Design the short arm between a pivot sleeve and the cross tube of a thigh pad.

Take the pivot axis as zero and measure along the arm. The sleeve is a steel tube, 60 mm outside and 110 mm long. The cross tube is parallel to it: flat oval steel, 100 × 50 × 3 mm, its middle at 222 and its 100 mm width along the arm, so that a nose of 25 mm radius, centred at 197, faces the sleeve.

Two more pieces are fixed in the arm, parallel to the axis and on its centreline. One is a 25 mm barrel for a locking plunger, at 128, which passes right through. The other is a 16 mm stop peg at 98, which needs support at both sides of the arm.

The user pushes up with 700 N at 222, at worst 200 mm to one side. The plunger holds the arm still: it enters a fixed plate whose middle is 66 mm to one side of the arm's. Sweaty hands and cleaners; 300 a year.

The side load twists the arm, so I want a closed section nearly as wide as the sleeve. Flat oval S235 tube, 100 × 50 × 3 mm, with its width along the axis, does that and matches the cross tube.

From the cross tube to the plunger the twist is 700 N × 0.2 m = 140 Nm, or about 6 MPa of shear in the wall. The plunger takes 700 N × 222 / 128 = 1214 N, 66 mm off the middle. When the user pushes at the other side, that adds 80 Nm between plunger and sleeve: 220 Nm there, or about 9 MPa. Bending at the plunger, 700 N × 94 mm, adds about 6 MPa. Strength is no issue; the wall suits welding.

The tube is sawn to 169 mm, and hole saws cope its ends: 60 mm for the sleeve and 50 mm for the cross tube's nose. At the nose the flats stop at 183, which leaves an open groove for the weld.

Holes of 25 and 16 mm go through both sides, so barrel and peg are each held at two walls. Between the holes 9.5 mm of metal remains. The arm is powder coated after welding.

CAD program (FreeCAD, mm):

```python
"""Thigh arm. z runs along it from its sawn end, 14 mm from the pivot axis; x is parallel to that axis."""

import FreeCAD as App
import Part
from FreeCAD import Vector

WALL = 3
FLAT_OVAL_W, FLAT_OVAL_H = 100, 50
HALF = 25  # half the depth of the flat oval tubes
LOW_LIMIT = 0.07  # sawn flat oval tube is drawn this much a side under the nominal size at which it is bought
HUB_D, COPE = 60, 14
BARREL_D = 25
PEG_D = 16
THIGH_REACH = 222
THIGH_PIN = 128
THIGH_PEG = 98
LENGTH = THIGH_REACH - HALF - 2 * COPE


def flat_oval(w, h):
    r = h / 2
    x = w / 2 - r
    wire = Part.Wire([
        Part.LineSegment(Vector(-x, -r, 0), Vector(x, -r, 0)).toShape(),
        Part.Arc(Vector(x, -r, 0), Vector(x + r, 0, 0), Vector(x, r, 0)).toShape(),
        Part.LineSegment(Vector(x, r, 0), Vector(-x, r, 0)).toShape(),
        Part.Arc(Vector(-x, r, 0), Vector(-x - r, 0, 0), Vector(-x, -r, 0)).toShape(),
    ])
    return Part.Face(wire).extrude(Vector(0, 0, LENGTH))


result = flat_oval(FLAT_OVAL_W - 2 * LOW_LIMIT, FLAT_OVAL_H - 2 * LOW_LIMIT).cut(
    flat_oval(FLAT_OVAL_W - 2 * WALL, FLAT_OVAL_H - 2 * WALL)
)

for s, d in ((0, HUB_D), (THIGH_PIN, BARREL_D), (THIGH_REACH - HALF, 2 * HALF), (THIGH_PEG, PEG_D)):
    start = Vector(-FLAT_OVAL_W / 2, 0, s - COPE)
    bore = Part.makeCylinder(d / 2, FLAT_OVAL_W, start, Vector(1, 0, 0))
    bore.rotate(start, Vector(1, 0, 0), 90)  # keeps the seam out of the coped ends
    result = result.cut(bore)

Part.show(result)
```
